This is the front half of the gown on a 1.5 m standing figure that talks to visitors. Heights are from the floor; x and y are from the neck axis.
- It runs from 8 to 1,223 mm high and meets the back half in the plane y = 0. The half-width there is 278 mm at the hem, 239 at 700 mm, 233 at 1,100 mm and 59 at the top.
- Backing strips, 24 mm wide, are bonded along the inside of that joint, and a neck piece, 71 mm to each side of the axis, between 1,207 and 1,223 mm.
- A loudspeaker's foam frame, 158 x 176 mm outside and 142 x 160 mm inside, presses on the inner face at height 790 mm. It needs that face 164 mm ahead of the axis, and sound must pass within it.
- A hand may press down with 100 N at x = 150 mm, height 1,184 mm.
- Openings: 9 mm at most. Indoors, 15 to 35 °C.
- Two a year.

A skin 1.2 m tall, needed twice a year, suits one sheet of ABS vacuum-formed over a raised tool. The tool side becomes the inner face, which is where the strips, the neck piece and the loudspeaker's foam need true surfaces. The half is parted at the gown's widest line, so it widens all the way to its open edge and lifts off the tool.

The wall is 4 mm. For the hand on the shoulder, a flat strip 100 mm wide from the neck piece would see 100 N x 79 mm / (100 x 4² / 6) = 30 MPa, below ABS's yield of about 40. The domed shoulder helps, but forming thins the sheet, so this needs a test.

Sound leaves through a butterfly routed in the belly: 13 curved slots a side and two upright ones between. Each is 2.5 mm wide, far too narrow for a finger, with at least 4.4 mm of material between neighbours. All of them lie inside the foam frame.

The model, in CadQuery:

```python
"""Body front."""

import math
import cadquery as cq

HEM = 8
NECK = 1223
WALL = 4
SEAM = 0.15  # each half's share of the filled seam
SOFT = 8  # half the width of a crease
BOW = 1000  # radius across the front panel
GOWN = [  # the last two columns are the back
    # z, front, bow, crease, corner x, corner y, flank, arm root, arm edge, arm rise, back, back crease
    (HEM, 232, BOW, 193, 262, 150, 278, 60, 40, 0, 218, 190),
    (110, 232, BOW, 193, 262, 150, 278, 60, 40, 0, 218, 190),
    (140, 231, BOW, 194, 262, 148, 278, 60, 40, 0, 216, 190),
    (170, 229, BOW, 195, 262, 144, 278, 60, 40, 0, 213, 190),
    (300, 219, BOW, 193, 260, 128, 277, 54, 36, 0, 200, 188),
    (380, 212, BOW, 185, 254, 120, 272, 46, 30, 0, 192, 184),
    (420, 208, BOW, 179, 249, 118, 267, 36, 22, 0, 188, 182),
    (440, 206, BOW, 176, 245, 117, 263, 48, 32, 6, 186, 180),
    (460, 204, BOW, 172, 240, 116, 257, 72, 52, 16, 184, 178),
    (490, 201, BOW, 167, 232, 116, 249, 87, 67, 24, 181, 175),
    (550, 194, BOW, 154, 212, 115, 229, 86, 66, 35, 175, 168),
    (600, 185, BOW, 144, 192, 111, 208, 76, 58, 45, 170, 160),
    (650, 175, BOW, 135, 175, 105, 190, 62, 50, 54, 165, 146),
    (700, 168, BOW, 131, 165, 101, 179, 52, 44, 60, 155, 133),
    (760, 168, BOW, 135, 167, 101, 181, 46, 40, 57, 150, 133),
    (820, 168, BOW, 143, 175, 103, 190, 44, 39, 51, 150, 139),
    (870, 168, BOW, 151, 183, 105, 200, 45, 40, 44, 150, 146),
    (910, 170, BOW, 156, 188, 106, 206, 47, 41, 40, 150, 150),
    (930, 168, BOW, 157, 189, 106, 208, 48, 42, 39, 149, 151),
    (960, 165, BOW, 157, 189, 105, 209, 48, 42, 38, 146, 151),
    (1040, 157, BOW, 153, 185, 99, 204, 51, 45, 39, 138, 147),
    (1100, 151, BOW, 146, 179, 93, 200, 52, 44, 33, 132, 141),
    (1110, 150, BOW, 144, 177, 91, 200, 52, 43, 30, 131, 139),
    (1128, 144, BOW, 138, 172, 85, 201, 50, 40, 21, 128, 134),
    (1150, 126, 800, 126, 163, 73, 198, 44, 34, 7, 115, 124),
    (1170, 108, 600, 114, 149, 60, 181, 36, 26, 0, 100, 112),
    (1186, 94, 450, 102, 131, 48, 153, 30, 20, 0, 87, 98),
    (1196, 80, 280, 76, 104, 42, 121, 27, 18, 0, 76, 73),
    (1206, 69, 150, 50, 77, 36, 89, 23, 15, 0, 67, 46),
    (1215, 62, 90, 33, 59, 30, 68, 19, 13, 0, 60, 30),
    (NECK, 58, 62, 25, 52, 27, 59, 17, 12, 0, 56, 23),
]
VEIN_W = 2.5
VEINS = [
    ((6, 838), (21, 852), (41, 861)),
    ((10, 829), (23, 837), (34, 847)),
    ((10, 820), (40, 827), (65, 840)),
    ((11, 812), (39, 816), (62, 824)),
    ((12, 805), (39, 808), (64, 814)),
    ((12, 798), (39, 800), (64, 804)),
    ((12, 791), (38, 792), (62, 794)),
    ((12, 784), (36, 784), (57, 783)),
    ((12, 777), (33, 776), (50, 772)),
    ((12, 770), (35, 767), (54, 758)),
    ((11, 762), (34, 754), (53, 742)),
    ((10, 754), (34, 732), (64, 716)),
    ((8, 744), (14, 734), (23, 724)),
]
THORAX = [(828, 785), (776, 731)]


def row_at(rows, z):
    """A table's sizes at height z, on fair curves that never overshoot its rows."""
    k = min(max(sum(row[0] < z for row in rows) - 1, 0), len(rows) - 2)
    rates = [[(v - u) / (rows[i + 1][0] - rows[i][0]) for u, v in zip(rows[i], rows[i + 1])] for i in (max(k - 1, 0), k, min(k + 1, len(rows) - 2))]
    h = rows[k + 1][0] - rows[k][0]
    t = (z - rows[k][0]) / h
    if not 0 <= t <= 1:
        return [u + rate * t * h for u, rate in zip(rows[k], rates[1])][1:]
    slope = lambda p, q: 2 * p * q / (p + q) if p * q > 0 else 0
    return [u + t * h * (q * t * (3 - 2 * t) + (1 - t) * ((1 - t) * slope(p, q) - t * slope(q, r))) for u, p, q, r in zip(rows[k], *rates)][1:]


def levels(rows, low, high, step, columns):
    """Heights of a loft's sections: closer together where the outline runs in or out."""
    zs, run = range(low, high + 1), [0]
    sizes = [row_at(rows, z) for z in zs]
    for a, b in zip(sizes, sizes[1:]):
        run.append(run[-1] + math.hypot(1, 2 * max(abs(b[c] - a[c]) for c in columns)))
    count = round(run[-1] / step)
    heights = []
    for n in range(count + 1):
        s = run[-1] * n / count
        i = min(sum(r <= s for r in run), len(zs) - 1)
        heights.append(zs[i] - (run[i] - s) / (run[i] - run[i - 1]))
    return heights


def toward(a, b, length):
    return a + (b - a) * min(length / abs(b - a), 0.45)


def closed_section(points, z):
    """The mirrored outline through the points of its right side: on the skin, corner, on the skin, corner, ...; it closes straight across."""
    right = [cq.Vector(p.real, p.imag, z) for p in points]
    chain = [cq.Vector(-v.x, v.y, z) for v in right[:1:-1]] + [cq.Vector(0, 2 * right[0].y - right[2].y, z)] + right[2:]
    middle = (chain[0] + chain[-1]) * 0.5
    return cq.Wire.assembleEdges([
        cq.Edge.makeLine(middle, chain[0]),
        *(cq.Edge.makeBezier(chain[k:k + 3]) for k in range(0, len(chain) - 2, 2)),
        cq.Edge.makeLine(chain[-1], middle),
    ])


def gown_points(z, way):
    """A quarter of the gown's section as x + jy, from the middle of the front (way -1) or back (way 1) to the seam."""
    front, bow, crease, corner_x, corner_y, flank, root, edge, rise, back, back_crease = row_at(GOWN, z)
    if way > 0:
        front, bow, crease, root, edge = back, math.inf, back_crease, root * 0.8, edge * 0.8
    on_flank = lambda y: complex(flank + (corner_x - flank) * y / corner_y, y)
    on_panel = lambda x: complex(x, front - x * x / (2 * bow))
    fold, corner, valley, side = on_panel(crease), complex(corner_x, corner_y), on_flank(root), complex(flank + rise, 0)
    arm = on_flank(edge) + rise + (flank - on_flank(edge).real - 0.07 * edge) * math.tanh(rise / 25)
    a, b, c = toward(fold, corner, SOFT), toward(corner, fold, 3 * SOFT), toward(corner, valley, 3 * SOFT)
    d, seam = toward(valley, c, 14), toward(side, arm, 14)
    return [1j * front, complex((crease - SOFT) / 2, front), on_panel(crease - SOFT), fold, a, (a + b) / 2, b, corner, c, (c + d) / 2, d, valley, toward(valley, arm, 20), arm, seam, (seam + side) / 2, side]


def gown_mitre(z, way, k):
    """Outward from point k of a section, by one unit square to the facets on both of its sides."""
    points = gown_points(z, way)
    run = gown_points(z + 1, way)[k] - gown_points(z - 1, way)[k]
    sides = [points[j + 1] - points[j] for j in (max(k - 1, 0), min(k, len(points) - 2))]
    m, n = (cq.Vector(run.real, run.imag, 2).cross(cq.Vector(side.real, side.imag, 0)).normalized() for side in sides)
    return (m + n) * (1 / (1 + m.dot(n)))


def gown_quarter(z, way, wall):
    """The section's points one wall under the skin, each taken from the height at which it comes to lie on z."""
    points = list(gown_points(z, way))
    for k in range(len(points) if wall else 0):
        height = z
        for _ in range(6):
            out = gown_mitre(height, way, k) * wall
            height = z + out.z
        points[k] = gown_points(height, way)[k] - complex(out.x, out.y)
    return points


def flank_x(quarter, y):
    """Where the gown's side lies, y from the seam."""
    a, b = quarter[-2:]
    return b.real + (a - b).real * (y - b.imag) / (a - b).imag


def gown_section(z, way, wall, rim):
    """Half a section, closed along a line that lies rim short of the seam."""
    quarter = gown_quarter(z, way, wall)
    points = [*quarter[:-1], complex(flank_x(quarter, rim), rim)]
    return closed_section([complex(p.real, way * p.imag) for p in points], z)


def gown_levels():
    return levels(GOWN, HEM, NECK, 16, (0, 5, 6, 8))


def gown(way):
    return cq.Solid.makeLoft([gown_section(z, way, 0, SEAM) for z in gown_levels()])


def gown_room(way, rim=-1):
    """The inside of a half, run out past hem, neck and seam."""
    return cq.Solid.makeLoft([gown_section(z, way, WALL, rim) for z in (*range(HEM - 48, HEM, 16), *gown_levels(), NECK + 5, NECK + 10)])


def across(y):
    """The plane at that y, seen from the front: x, z; it extrudes forward."""
    return cq.Workplane("XZ", origin=(0, y, 0))


shell = cq.Workplane(obj=gown(-1)).cut(cq.Workplane(obj=gown_room(-1)))

veins = across(-150)
for start, middle, end in VEINS:
    veins = veins.moveTo(*start).threePointArc(middle, end)
veins = veins.offset2D(VEIN_W / 2).extrude(30)
veins = veins.mirror("YZ", union=True)

thorax = across(-150)
for top, bottom in THORAX:
    thorax = thorax.moveTo(0, (top + bottom) / 2).slot2D(top - bottom + VEIN_W, VEIN_W, 90)
thorax = thorax.extrude(30)

result = shell.cut(veins).cut(thorax)
```
